Two iron posts at the rear of a robot's base stand either side of a swinging stop lever, and this part bridges them to hold the anchor of the lever's return spring. Measured from the midpoint between the posts, their level tops run from 84 to 140 mm to each side and from 24 mm in front, where a 12 mm lip rises, to 40 mm behind; each has two M6 threads 95 mm out, 12 mm in front and behind. The anchor block hangs beneath by two M6 threads, 20 mm to each side and 6 mm in front, and the spring pulls it forward with up to 80 N, 34 mm below the post tops, in a dusty welding hall; 600 are needed a year.

The bridge only has to stay still under a small twist: 80 N x 34 mm = 2.7 N m. A flat plate does that, so there is nothing to bend or weld. I laser-cut it from 6 mm S235 and paint it against rust.

At 214 mm long it laps each post by 23 mm, enough to seat around the screws. Its 46 mm width leaves 1 mm to the lip in front. Each half of the free span takes 1.35 N m, and over 84 mm that twists the plate by less than 0.001 rad, so the spring's anchor moves by about 0.02 mm.

All six holes are 6.6 mm, plain clearance for M6. Four hold the plate to the posts and two carry the block. The corners are rounded to 3 mm.

The part in FreeCAD (millimetres):

```python
"""Stop keeper."""

import FreeCAD as App
import Part
from FreeCAD import Vector

SIDES = (1, -1)
COVER_R = 3
SPRING_BLOCK = (76, 40, 12)
KEEPER, KEEPER_T = (214, 46), 6
KEEPER_SCREWS, SPRING_BLOCK_SCREWS = [(a * 95, b * 12) for a in SIDES for b in SIDES], [(a * 20, SPRING_BLOCK[2] / 2) for a in SIDES]
size = KEEPER
t = KEEPER_T
holes = {6.6: KEEPER_SCREWS + SPRING_BLOCK_SCREWS}

cover = Part.makeBox(size[0], size[1], t, Vector(-size[0] / 2, -size[1] / 2, 0))
corners = [e for e in cover.Edges if e.BoundBox.ZLength > t / 2]
cover = cover.makeFillet(COVER_R, corners)
for d, points in holes.items():
    for x, y in points:
        cover = cover.cut(Part.makeCylinder(d / 2, t + 2, Vector(x, y, -1)))

result = cover
Part.show(result)
```
